Six posts tie together the two plates of a rotor that throws mortar at 1,750 rpm.

- Posts stand on a 152 mm circle, midway between vanes; the nearest vane face is 17.7 mm from a post's axis.
- Inner plate: 5 mm thick, 8.4 mm holes. Behind it is a steel cap with blind M8 threads, 14 mm deep. The posts hold this plate to the cap.
- Outer plate: 5 mm thick, 8.4 mm holes, held by M8 self-locking nuts 9.2 mm high. It must come off for cleaning while the posts stay in.
- The vanes between the plates are 100 mm wide and need 0.2 mm of play.
- Worst case: a jammed stone puts the full 24 N m on the outer plate.
- Wet, abrasive mortar. 36 posts a year.

With its shoulders 100.2 mm apart, the post sets the vanes' play by itself, however hard the nut is tightened. It is turned from 42CrMo4 bar and zinc plated.

The body is 14 mm. A jammed stone gives 24 / 0.076 / 6 = 53 N a post, or 5.3 N m at the inner plate. The post's own 0.13 kg pulls outward with 330 N at speed, which adds up to 330 × 0.1 / 12 = 2.8 N m. The shoulder holds both by preload: its ring, 13 mm outside and 8.4 mm inside, stays shut all round from 8.1 / 0.0023 = 3.5 kN, and 15 N m on the M8 gives about 9 kN.

The inner M8 stud is 17 mm long: 5 through the plate and 12 into the cap, short of the thread's end. The outer one is 15 mm, enough for plate and nut with 0.8 mm to spare. A hexagon, 12 mm across flats and 10 mm long, takes a spanner that holds the post while its nut comes off. The thread stops the post at any angle, and the vanes let a spanner in only from outside, within about 35° of radial: with just two flats it would not go on at nearly half the posts, even with its jaw set at 15°. The hexagon comes round every 60°, within the 70° that are open, so a spanner always finds a grip. At 13.9 mm over its corners, the 14 mm body has room for it.

The model, in CadQuery:

```python
"""Rotor post. Screws the inner plate to the cap, and carries the outer plate on its shoulder."""

import math

import cadquery as cq

VANE_W = 100
VANE_PLAY = 0.2
TIE_D = 14
TIE_STUDS = (17, 15)
TIE_HEXAGON = (12, 10)  # for a spanner, at whatever angle the thread stops: across flats, length

TIE_L = VANE_W + VANE_PLAY

post = (
    cq.Workplane("XY")
    .circle(TIE_D / 2)
    .extrude(TIE_L)
    .faces("<Z or >Z")
    .edges()
    .chamfer(0.5)
    .faces("<Z")
    .workplane()
    .circle(8 / 2)
    .extrude(TIE_STUDS[0])
    .faces(">Z")
    .workplane()
    .circle(8 / 2)
    .extrude(TIE_STUDS[1])
    .faces("<Z or >Z")
    .edges()
    .chamfer(0.8)
)

hexagon = (
    cq.Workplane("XY", origin=(0, 0, (TIE_L - TIE_HEXAGON[1]) / 2))
    .circle(TIE_D / 2 + 1)
    .polygon(6, TIE_HEXAGON[0] / math.cos(math.pi / 6))
    .extrude(TIE_HEXAGON[1])
)

result = post.cut(hexagon)
```
